The stem of an arcade lever carries the ball top and works the switches below. From the pivot's centre, upward positive in mm, the pivot has a 7 mm reamed bore, its edge broken by 0.5, and a flat top at 5.2; a loose sleeve of 8.2 bore fills the space from 7.5 to 41.8; and the ball top, with an M6 thread 12 deep, sits with its underside at 42.3. Below, a spring seat with a 7 mm reamed bore slides between -7.7 and -21.3, and an actuator of 7.1 bore must be held up at -29.5 against an 8 N spring. The case's floor is at -36.2. A player may push 100 N sideways at 58.7, and 3,000 are needed yearly.

Apart from a slot in its end, the stem is round about one axis, so it is turned from free-cutting steel, then nickel plated against sweat.

The part below the pivot's top is 6.94 mm, a close running fit in the reamed bores. Bending peaks at the pivot: 100 x 58.7 / 32.8 mm³ = 179 MPa, under half of yield. The 4.6 mm thread relief sees about 172 MPa, so it shouldn't be cut deeper.

A 9.4 mm collar rests on the pivot and carries the sleeve. Its 0.5 mm root fillet fits the pivot's broken edge. Above it the stem is 8 mm up to a shoulder at 42.3 mm, against which the ball tightens.

A groove 5 mm in diameter and 0.75 mm wide takes a standard E-clip under the actuator. The stem ends at -32.5 mm, 3.7 mm above the floor, with a 1.2 mm screwdriver slot that holds it while the ball is screwed on.

The part in FreeCAD (millimetres):

```python
"""Shaft."""

import math

import FreeCAD as App
import Part
from FreeCAD import Vector

STEEL = 1.9
COVER_T = 2
BRACKET_H = 9
BODY_TOP = 4
PIVOT_TOP = 5.2
BORE, SHAFT_PLAY, COLLAR_FILLET = 7, 0.06, 0.5  # pivot and spring seat are reamed to a close running fit
SHAFT_D, UPPER_D, COLLAR_D, COLLAR_TOP, SHAFT_END = BORE - SHAFT_PLAY, 8, 9.4, 7.5, -32.5
THREAD_D, THREAD_L, RELIEF_D, RELIEF_W, CHAMFER, CENTRE_HOLE = 6, 10, 4.6, 2, 0.7, 1.2  # M6 ball thread
CLIP_Z = -29.5
GROOVE_D = 5
GROOVE_W = 0.75
SLOT = (1.2, 1.5)
BALL_CLEAR = 23.5
PIVOT_Z = -STEEL - BRACKET_H - STEEL - BODY_TOP
SHOULDER_Z = COVER_T + BALL_CLEAR - PIVOT_Z

low, up, collar, thread = SHAFT_D / 2, UPPER_D / 2, COLLAR_D / 2, THREAD_D / 2
tip, relief = SHOULDER_Z + THREAD_L, SHOULDER_Z + RELIEF_W

lower_side = Part.makePolygon([
    Vector(0, 0, SHAFT_END),
    Vector(low - CHAMFER, 0, SHAFT_END),
    Vector(low, 0, SHAFT_END + CHAMFER),
    Vector(low, 0, CLIP_Z - GROOVE_W),
    Vector(GROOVE_D / 2, 0, CLIP_Z - GROOVE_W),
    Vector(GROOVE_D / 2, 0, CLIP_Z),
    Vector(low, 0, CLIP_Z),
    Vector(low, 0, PIVOT_TOP - COLLAR_FILLET),
])
inset = COLLAR_FILLET * (1 - math.cos(math.radians(45)))
fillet = Part.Arc(
    Vector(low, 0, PIVOT_TOP - COLLAR_FILLET),
    Vector(low + inset, 0, PIVOT_TOP - inset),
    Vector(low + COLLAR_FILLET, 0, PIVOT_TOP),
).toShape()
upper_side = Part.makePolygon([
    Vector(low + COLLAR_FILLET, 0, PIVOT_TOP),
    Vector(collar, 0, PIVOT_TOP),
    Vector(collar, 0, COLLAR_TOP),
    Vector(up, 0, COLLAR_TOP),
    Vector(up, 0, SHOULDER_Z),
    Vector(RELIEF_D / 2, 0, SHOULDER_Z),
    Vector(RELIEF_D / 2, 0, relief),
    Vector(thread, 0, relief),
    Vector(thread, 0, tip - CHAMFER),
    Vector(thread - CHAMFER, 0, tip),
    Vector(CENTRE_HOLE * math.tan(math.radians(30)), 0, tip),
    Vector(0, 0, tip - CENTRE_HOLE),
    Vector(0, 0, SHAFT_END),
])
profile = Part.Face(Part.Wire(lower_side.Edges + [fillet] + upper_side.Edges))
shaft = profile.revolve(Vector(0, 0, 0), Vector(0, 0, 1), 360)

# a screwdriver holds the shaft while the ball is tightened
slot = Part.makeBox(2 * SHAFT_D, SLOT[0], SLOT[1], Vector(-SHAFT_D, -SLOT[0] / 2, SHAFT_END))

result = shaft.cut(slot)
Part.show(result)
```
